Close the back of a bedside clock and house its cell; 200,000 a year. Origin on the case's axis at its rear edge; x right, y up, seen from behind; depth forward.

- Case edge: 114.8 mm outside, 0.4 thick. The clock (3 N) leans on this part's lowest rim.
- Screw bosses: radius 49.3, at 30, 150, 270°, depth 22.
- Knobs (head 9, neck 5.2) at (±13.9, -9.8), both to be turned anticlockwise and marked so; button 7, flange 10, at (15, 8); slider neck 4.4 square, travel 2, at (-15, 8). Heads end at depth 5, flange starts at 8.4.
- AA cell along x, axis y -34.5, depth 7.2, plus left, pushed with 5 N. Only its 5.5 pip may reach the plus contact.
- Contacts 6 wide, screwed at x ±32.2, depth 19.5.
- Flush door 61 x 19 x 1.5: tabs 6 wide at x ±15 below, latch 10 wide above, barbs at depth 2.9.
- Motor's can ends at (0, 30), depth 4.7, and mustn't back out. Behind it stand its 10 mm boss, to depth 2.7, its 2 mm shaft, to 1.2, and its tags at x ±7, to 2.7.

So many hollows in one part mean a moulding, and I choose ABS, which is tough enough for a rim that the clock stands on. Every pocket opens straight to the back, and windows take the place of undercuts, so the mould needs no slides.

The disc is 115 mm across and 1.8 thick, with a lip 3 mm deep that centres it inside the case. Three hollow posts reach down to the bosses, so short screws do.

The controls sit in a well of 66 x 33 mm. Its floor lies at depth 6 to 7.8, between the knobs' heads and the button's flange, which it holds in. Holes clear each control by 0.6.

The cell's bay is 15 mm wide. At its plus end, shoulders leave a gap, 6.6 at the cell's axis, that passes the pip but not a reversed cell's flat end. A ledge above the door catches its barbs. Two 3 mm pins end 0.4 behind the motor's can.

The part in CadQuery (millimetres):

```python
"""Back cover. Z runs toward the back from the dial's face; the case's rear edge is at Z 44, so the brief's depth is 44 - Z."""

from math import cos, radians, sin, tan
import cadquery as cq

CENTRE = (0, 0)
DRAFT = 0.5
PLAY = 0.2
DRUM_T = 0.4
REAR_R = 57.3
REAR = 44
MOTOR_AT = (0, 30)
MOTOR_L = 25
MOTOR_STOPS = [(6.5, 4.5), (-6.5, -4.5)]
PLATE = 12.8
COVER_SEAT = 22
PLATE_T = 1.5
PILOT_D = 1.7
SCREW_HOLE = 2.4
BOSS_D = 4.6
COVER_SCREW_R, COVER_SCREW_ANGLES = 49.3, (30, 150, 270)
ALARM_MESH = (20, 48, 0.5)
KNOB_ANGLE = 35
KNOB_NECK = 5.2
COVER_R, COVER_T, COVER_EDGE_R, WELL_Z, WELL_SIZE = 57.5, 1.8, 0.8, 38, (66, 33, 6)
CELL_AT, CELL_L, BAY_SIZE, BAY_Z, BAY_T = (0, -34.5, 36.8), 50.3, (57.2, 15, 1.5), 29.4, 1.5  # bay for an IEC LR6 (AA) cell
PLUS_X, PLUS_RECESS, PLUS_GAP = -28.3, 0.5, 6.8  # only the cell's 5.5 pip passes the shoulders and reaches the plus contact
MARK_L, MARK_W, MARK_DEPTH, MARK_X, ARROW_R = 5, 1, 0.3, 14, 7
DOOR_SIZE = (61, 19, 2)
DOOR_T = 1.5
DOOR_GAP = 0.15
DOOR_TABS = (-15, 15)
TAB_W = 6
LATCH_W = 10
LATCH_H = 10
LATCH_Y = 14.5
NAIL_W = 12
NAIL_DEPTH = 3
TERMINAL_T = 0.3
TERMINAL_W = 6
TERMINAL_SCREW = 32.2
TERMINAL_Z = 24.5
CONTROL_GAP = 0.6  # between the cover and each knob's neck, the button and the slider's neck
SWITCH_AT = (-15, 8)
SWITCH_TRAVEL = 2
SLIDER_NECK = (4.4, 4.4, 0.5)
BUTTON_AT = (15, 8)
BUTTON_D = 7


def polar(r, angle):
    return r * cos(radians(angle)), r * sin(radians(angle))


BACK = REAR + COVER_T
BAY_BASE = BAY_Z - BAY_T
PLATE_BACK = PLATE + PLATE_T
COVER_SCREWS = [polar(COVER_SCREW_R, angle) for angle in COVER_SCREW_ANGLES]
SET_R = (ALARM_MESH[0] + ALARM_MESH[1]) * ALARM_MESH[2] / 2
TIME_AT, ALARM_AT = polar(SET_R, -KNOB_ANGLE), polar(SET_R, 180 + KNOB_ANGLE)


def oblong(size, grow=0):
    return cq.Sketch().rect(size[0] + 2 * grow, size[1] + 2 * grow).vertices().fillet(size[2] + grow)


def slab(size, base, end, at=CENTRE, grow=0, taper=0):
    """A rounded block from base to end, narrower toward its end by the taper."""
    plane = cq.Workplane("XY", origin=(at[0], at[1], base))
    if not taper:
        return plane.placeSketch(oblong(size, grow)).extrude(end - base)
    inset = abs(end - base) * tan(radians(taper))
    far = oblong(size, grow - inset).moved(cq.Location(cq.Vector(0, 0, end - base)))
    return plane.placeSketch(oblong(size, grow), far).loft()


def block(x, y, z):
    return cq.Workplane("XY", origin=(x[0], y[0], z[0])).box(x[1] - x[0], y[1] - y[0], z[1] - z[0], centered=False)


def rod(d, base, end, at=(CENTRE,), draft=0):
    """Round pins or holes, d across at their end and wider toward their base by the draft."""
    places = cq.Workplane("XY", origin=(0, 0, base)).pushPoints(at)
    if not draft:
        return places.circle(d / 2).extrude(end - base)
    height = abs(end - base)
    cone = cq.Solid.makeCone(
        d / 2 + height * tan(radians(draft)), d / 2, height, cq.Vector(0, 0, 0), cq.Vector(0, 0, 1 if end > base else -1)
    )
    return places.eachpoint(lambda loc: cone.moved(loc))


DOOR_EDGE, DOOR_Z, BARB_Z = DOOR_SIZE[1] / 2, BACK - DOOR_T, BACK - NAIL_DEPTH - BAY_T - PLAY
TERMINAL_SCREWS = [(side * TERMINAL_SCREW, CELL_AT[1]) for side in (-1, 1)]
MINUS_X = PLUS_X + CELL_L


def arrow(at):
    """Shows the way to turn a knob: anticlockwise, seen from behind."""
    inner, outer = ARROW_R - MARK_W / 2, ARROW_R + MARK_W / 2
    plane = cq.Workplane("XY", origin=(*at, WELL_Z))
    shaft = (
        plane.moveTo(*polar(inner, 30))
        .lineTo(*polar(outer, 30))
        .threePointArc(polar(outer, 60), polar(outer, 90))
        .lineTo(*polar(inner, 90))
        .threePointArc(polar(inner, 60), polar(inner, 30))
        .close()
        .extrude(-MARK_DEPTH)
    )
    head = (
        cq.Workplane("XY", origin=(*at, WELL_Z))
        .polyline([(0.1, ARROW_R - 1.3), (0.1, ARROW_R + 1.3), (-2.8, ARROW_R - 0.4)])
        .close()
        .extrude(-MARK_DEPTH)
    )
    return shaft.union(head)


def cover_pockets():
    """The well, the bay and the other hollows that open to the back."""
    y, shoulders = CELL_AT[1], BAY_SIZE[0] / 2 + PLUS_X + PLUS_RECESS + 0.1
    pockets = (
        slab(WELL_SIZE, BACK, WELL_Z, taper=2)
        .union(slab(DOOR_SIZE, BACK, DOOR_Z, CELL_AT, DOOR_GAP))
        .union(slab((BAY_SIZE[0] - shoulders, *BAY_SIZE[1:]), BACK, BAY_Z, (shoulders / 2, y), DOOR_GAP, DRAFT))
        .union(slab((4, PLUS_GAP, 0.3), BACK, BAY_Z, (2 - DOOR_GAP - BAY_SIZE[0] / 2, y), taper=DRAFT))
        .union(slab((LATCH_W + 0.8, 8, 0.3), BACK, DOOR_Z - LATCH_H - 1, (0, y + LATCH_Y + DOOR_GAP - 4), taper=DRAFT))
        .union(slab((NAIL_W, 8, 0.5), BACK, BACK - NAIL_DEPTH, (0, y + LATCH_Y + 2), taper=DRAFT))  # lets a fingernail under the latch's lip
    )
    for x in DOOR_TABS:
        pockets = pockets.union(
            block((x - TAB_W / 2 - 0.3, x + TAB_W / 2 + 0.3), (y - DOOR_EDGE - DOOR_GAP, y), (DOOR_Z - 2.9, BACK))
        )
    pockets = pockets.union(rod(4.6, BACK, COVER_SEAT + PLATE_T, COVER_SCREWS, DRAFT))
    for x, size in ((-MARK_X, (MARK_L, MARK_W)), (-MARK_X, (MARK_W, MARK_L)), (MARK_X, (MARK_L, MARK_W))):  # plus and minus
        pockets = pockets.union(slab((*size, 0.2), BAY_Z, BAY_Z - MARK_DEPTH, (x, y)))
    for at in (TIME_AT, ALARM_AT):
        pockets = pockets.union(arrow(at))
    return pockets


y = CELL_AT[1]
lip = REAR_R - DRUM_T - 0.15
cover = (
    cq.Workplane("XZ")
    .moveTo(0, BACK)
    .lineTo(COVER_R - COVER_EDGE_R, BACK)
    .tangentArcPoint((COVER_R, BACK - COVER_EDGE_R), relative=False)
    .lineTo(COVER_R, REAR)
    .lineTo(lip, REAR)
    .lineTo(lip - 0.1, REAR - 3)
    .lineTo(lip - 1.3, REAR - 3)
    .lineTo(lip - 1.4, REAR)
    .lineTo(0, REAR)
    .close()
    .revolve(360, (0, 0, 0), (0, 1, 0))
)
cover = (
    cover.union(slab(WELL_SIZE, REAR, WELL_Z - COVER_T, grow=COVER_T, taper=2))
    .union(slab(DOOR_SIZE, REAR, DOOR_Z - BAY_T, CELL_AT, 1.3))
    .union(block((-2, 2), (-COVER_SCREW_R, y), (DOOR_Z - BAY_T, REAR)))  # ties the lower boss to the door's frame
    .union(slab(BAY_SIZE, REAR, BAY_BASE, CELL_AT, BAY_T + DOOR_GAP, DRAFT))
    .union(block((-NAIL_W / 2 - BAY_T, NAIL_W / 2 + BAY_T), (y + LATCH_Y - 3, -WELL_SIZE[1] / 2), (BARB_Z + PLAY, REAR)))  # ledge for the barbs
    .union(rod(BOSS_D, REAR, TERMINAL_Z, TERMINAL_SCREWS, DRAFT))
    .union(rod(7, REAR, COVER_SEAT, COVER_SCREWS, DRAFT))
    .union(rod(3, REAR, PLATE_BACK + MOTOR_L + 0.4, [(MOTOR_AT[0] + x, MOTOR_AT[1] + up) for x, up in MOTOR_STOPS], DRAFT))  # stand behind the motor's end cap, clear of its boss and shaft
    .cut(cover_pockets())
    .cut(rod(SCREW_HOLE, COVER_SEAT, REAR, COVER_SCREWS))
    .cut(rod(PILOT_D, TERMINAL_Z, REAR - 5, TERMINAL_SCREWS, DRAFT))
)
for x in ((PLUS_X - TERMINAL_T - 0.1, PLUS_X + 1.5), (MINUS_X - 3, BAY_SIZE[0] / 2 - 0.1)):  # windows for the cell contacts
    cover = cover.cut(block(x, (y - TERMINAL_W / 2 - 0.2, y + TERMINAL_W / 2 + 0.2), (BAY_BASE, BAY_Z)))
for x in DOOR_TABS:
    cover = cover.cut(block((x - TAB_W / 2 - 0.3, x + TAB_W / 2 + 0.3), (y - DOOR_EDGE - 2.5, y), (DOOR_Z - BAY_T, REAR)))
for d, places in ((KNOB_NECK, [TIME_AT, ALARM_AT]), (BUTTON_D, [BUTTON_AT])):
    cover = cover.cut(rod(d + 2 * CONTROL_GAP, WELL_Z - COVER_T, WELL_Z, places))
cover = cover.cut(slab((SLIDER_NECK[0] + SWITCH_TRAVEL, *SLIDER_NECK[1:]), WELL_Z - COVER_T, WELL_Z, SWITCH_AT, CONTROL_GAP))

result = cover
```
